Two of these hold the trunnions of a tilting measuring head, one on each arm of its frame. Origin: the corner where the arm's flat top meets a 2 mm high ledge at its rear. Distances are forward and up.

- Trunnion axis: 86 mm forward, 10 mm up, across the arm.
- Bushes: two of sintered bronze per block, end to end, each 10 mm long, 14.04 mm outside and 10 mm bore. They meet at the arm's centre plane.
- Trunnion collar: 18 mm across, its face 10.1 mm from that plane. It must run on bronze only.
- Arm: 100 mm long, at least 18.5 mm wide, with M5 threads 7, 28 and 72 mm forward.
- The head's flange swings past the front, 29 mm from the axis.
- Loads: half the loaded head's 51 N, and an estimated 250 N along the trunnion from a lock in the arm.

Indoors; 400 a year.

Position matters more than strength here, since the trunnions must line up with a lock below them. The block is milled from 303 flat bar, 18 x 22 x 100 mm. It needs no coating, so the faces that locate it stay true.

Its rear end butts on the ledge and its underside sits on the arm. Those two faces set the bush seat, 86 mm forward and 10 mm up. The screw holes are 5.5 mm for M5, loose enough for the ledge to decide the position.

The seat is reamed to 14 mm, which grips the 14.04 mm bushes. It leaves 3 mm of steel below and 5 mm above. The block is 18 mm wide and the bushes together 20 mm, so they stand out 1 mm on each side and the collar touches only bronze.

Three screws hold the block down, with heads sunk 5.5 mm into its top. The front one stands 14 mm behind the trunnion axis, close to the load but clear of the seat. The upper front corner is bevelled 8 mm.

CAD program (FreeCAD, mm):

```python
"""Bearing block. Origin: underside, mid-width, below the trunnion axis; y runs to the rear and z up, so the ledge is at y = 86."""

import FreeCAD as App
import Part
from FreeCAD import Vector

CLEAR = {3: 3.4, 4: 4.5, 5: 5.5, 16: 16.5, 20: 20.5}  # clearance holes
ARM_FRONT = -14
BLOCK_W, BLOCK_H, BLOCK_BACK, BLOCK_BEVEL, BLOCK_SCREWS, BLOCK_SINK = 18, 22, 86, 8, (14, 58, 79), (9.5, 16.5)
AXIS_H = 10
BUSH_D = 14

points = [(ARM_FRONT, 0), (BLOCK_BACK, 0), (BLOCK_BACK, BLOCK_H), (ARM_FRONT + BLOCK_BEVEL, BLOCK_H),
          (ARM_FRONT, BLOCK_H - BLOCK_BEVEL)]
profile = Part.makePolygon([Vector(-BLOCK_W / 2, y, z) for y, z in points + points[:1]])
block = Part.Face(profile).extrude(Vector(BLOCK_W, 0, 0))

holes = [Part.makeCylinder(BUSH_D / 2, BLOCK_W, Vector(-BLOCK_W / 2, 0, AXIS_H), Vector(1, 0, 0))]
sink_d, sink_z = BLOCK_SINK
for y in BLOCK_SCREWS:
    holes.append(Part.makeCylinder(CLEAR[5] / 2, BLOCK_H, Vector(0, y, 0)))
    holes.append(Part.makeCylinder(sink_d / 2, BLOCK_H - sink_z, Vector(0, y, sink_z)))
for hole in holes:
    block = block.cut(hole)

result = block.removeSplitter()
Part.show(result)
```
